Turning a handwheel has to drive a carriage along a fixed rack of module 2 and 20 degree pressure angle. The rack is 20 mm wide, and its pitch line lies 20 mm below the handwheel's axis. From the rack's inner face, two flanged bronze bushes of 20 mm bore have their outer flange faces at 26 and 77 mm; each is 14 mm long with its flange. The handwheel's hub lies outside the second bush, is 30 mm long with an 18 mm bore, and takes a 6 x 6 x 20 mm key. Tooth force reaches 1 kN when someone heaves against a stop. The shaft is assembled from the rack's side, turns slowly in dust, and must not creep endways. Forty a year.

Pitch radius 20 mm at module 2 means 20 teeth. They are cut on the shaft itself, so they cannot work loose from it. The toothed part is 18 mm wide and sits 1 mm inside each face of the rack.

A 28 mm collar fills the space up to the first bush and stops 0.1 mm short of its flange. The hub does the same at the other end, so the two locate the shaft endways. The journal is 19.95 mm.

The teeth overhang the journal by 16 mm. With 1.06 kN of total tooth force that is 17 N m, or 22 MPa of bending on the journal. The 20 N m of torque adds 13 MPa of shear, which makes 31 MPa together. The teeth see 1,000 / (18 x 2 x 0.32) = 87 MPa. Plain C45 carries both.

The wheel's seat is 29 mm long, 1 mm shorter than the hub, so a washer under an M6 end screw clamps the hub and not the shaft.

CAD program (build123d, mm):

```python
"""Traverse pinion. z runs along its axis towards the handwheel, from the teeth's inner end, which lies 1 mm out from the rack's inner face."""

from math import acos, cos, degrees, pi, radians, sin, tan
from build123d import *

PITCH = {4: 0.7, 6: 1, 8: 1.25, 10: 1.5, 12: 1.75, 16: 2, 20: 2.5}  # ISO 261, coarse
CORE = {4: 3.3, 6: 5, 8: 6.8, 10: 8.5, 12: 10.2, 16: 14, 20: 17.5}  # tap drills
PRESSURE_ANGLE = 20
LEAD_IN = 1
RAIL_W = 69
RAIL_IN = 176
RAIL_OUT = RAIL_IN + RAIL_W
RACK_MODULE, RACK_PINION_TEETH, RACK_BACKLASH = 2, 20, 0.2
HOUSE_W = 500
APRON_T = 70
APRON_STEP = 23
BUSH_BORE = 20
BUSH_FLANGE = 2
SHAFT_PLAY, END_PLAY = 0.05, 0.1
SHAFT_X, SHAFT_TEETH_W, SHAFT_COLLAR_D = RAIL_OUT + 1, 18, 28
SHAFT_JOURNAL = HOUSE_W / 2 + APRON_STEP - BUSH_FLANGE - END_PLAY - SHAFT_X
SHAFT_SEAT = HOUSE_W / 2 + APRON_T + BUSH_FLANGE + END_PLAY - SHAFT_X
WHEEL_BORE = 18
WHEEL_HUB_L = 30
SHAFT_L, SHAFT_THREAD = SHAFT_SEAT + WHEEL_HUB_L - 1, 16
WHEEL_KEY = (6, 6, 20, 3.5)  # DIN 6885: width, height, length, depth in the shaft


def polar(r, angle):
    return r * cos(radians(angle)), r * sin(radians(angle))


def facing(way, across):
    """A way of placing: the piece's z points along way and its x along across."""
    return lambda x, y, z: Location(Plane((x, y, z), x_dir=across, z_dir=way))


up = facing((0, 0, 1), (1, 0, 0))


def turned(*corners):
    """Half section of a round piece through its corners: (diameter, z), or (diameter, z, chamfer)."""
    spots, outline = [Vector(c[0] / 2, c[1]) for c in corners], []
    for k, (corner, spot) in enumerate(zip(corners, spots)):
        beside = (spots[k - 1], spots[(k + 1) % len(spots)])
        outline += [spot + (other - spot).normalized() * corner[2] for other in beside] if len(corner) > 2 else [spot]
    return Plane.XZ * Face(Wire.make_polygon(outline))


def core_depth(size, depth):
    """How deep the tap drill goes for a blind thread."""
    return depth + 3 * PITCH[size]


def point(d):
    """Height of a 118 degree drill point."""
    return d / 2 / tan(radians(59))


def tapped(size, depth, places):
    core, end = CORE[size], core_depth(size, depth)
    hole = Solid.revolve(turned((0, 0), (size, 0), (size, -depth), (core, -depth), (core, -end), (0, -end - point(core))), 360, Axis.Z)
    with Locations(*places):
        add(hole, mode=Mode.SUBTRACT)


def keyed(key, d, z):
    """Where a key lies in its seat."""
    return Location(Plane((d / 2 - key[3], 0, z), x_dir=(0, 0, 1), z_dir=(1, 0, 0)))


def keyseat(key, d, z):
    """Seat of a DIN 6885 key in a shaft of diameter d, on its +x side."""
    width, _, length, depth = key
    add(keyed(key, d, z) * slug(length, width, depth), mode=Mode.SUBTRACT)


def slug(length, width, height):
    with BuildPart() as piece:
        with BuildSketch():
            SlotOverall(length, width)
        extrude(amount=height)
    return piece.part


def involute(angle):
    return tan(angle) - angle


def spur_gaps(module, teeth, backlash):
    """The tooth spaces of an involute spur gear; a tooth stands on +x."""
    pitch_r = module * teeth / 2
    base, root, past = pitch_r * cos(radians(PRESSURE_ANGLE)), pitch_r - 1.25 * module, pitch_r + 1.2 * module
    start = max(base, root)

    def flank(r, side):
        half = (pi * module / 2 + backlash) / (2 * pitch_r) - involute(radians(PRESSURE_ANGLE)) + involute(acos(base / max(r, base)))
        return Vector(polar(r, side * degrees(half)))

    edges = [Edge.make_three_point_arc(flank(root, -1), (root, 0), flank(root, 1)), Edge.make_line(flank(past, -1), flank(past, 1))]
    for side in (1, -1):
        edges.append(Edge.make_spline([flank(start + (past - start) * (k / 6) ** 1.5, side) for k in range(7)]))
        if root < base:
            edges.append(Edge.make_line(flank(root, side), flank(base, side)))
    gap = Face(Wire(edges))
    if root < base:  # the round that a hob leaves in a small wheel
        gap = gap.fillet_2d(0.47 * module, gap.vertices().sort_by(Axis.X)[:2])
    return [gap.rotate(Axis.Z, 360 / teeth * (k + 0.5)) for k in range(teeth)]


def tip_d(module, teeth):
    return module * (teeth + 2)


tip, journal, seat = tip_d(RACK_MODULE, RACK_PINION_TEETH), BUSH_BORE - SHAFT_PLAY, WHEEL_BORE - 0.02
with BuildPart() as shaft:
    revolve(turned((0, 0), (tip, 0, 0.5), (tip, SHAFT_TEETH_W, 0.5), (SHAFT_COLLAR_D, SHAFT_TEETH_W), (SHAFT_COLLAR_D, SHAFT_JOURNAL), (journal, SHAFT_JOURNAL),
                   (journal, SHAFT_SEAT, 0.3), (seat, SHAFT_SEAT), (seat, SHAFT_L, LEAD_IN), (0, SHAFT_L)), Axis.Z)
    extrude(spur_gaps(RACK_MODULE, RACK_PINION_TEETH, RACK_BACKLASH / 2), SHAFT_TEETH_W, dir=(0, 0, 1), mode=Mode.SUBTRACT)
    keyseat(WHEEL_KEY, WHEEL_BORE, SHAFT_SEAT + WHEEL_HUB_L / 2)
    tapped(6, SHAFT_THREAD, [up(0, 0, SHAFT_L)])

result = shaft.part
```
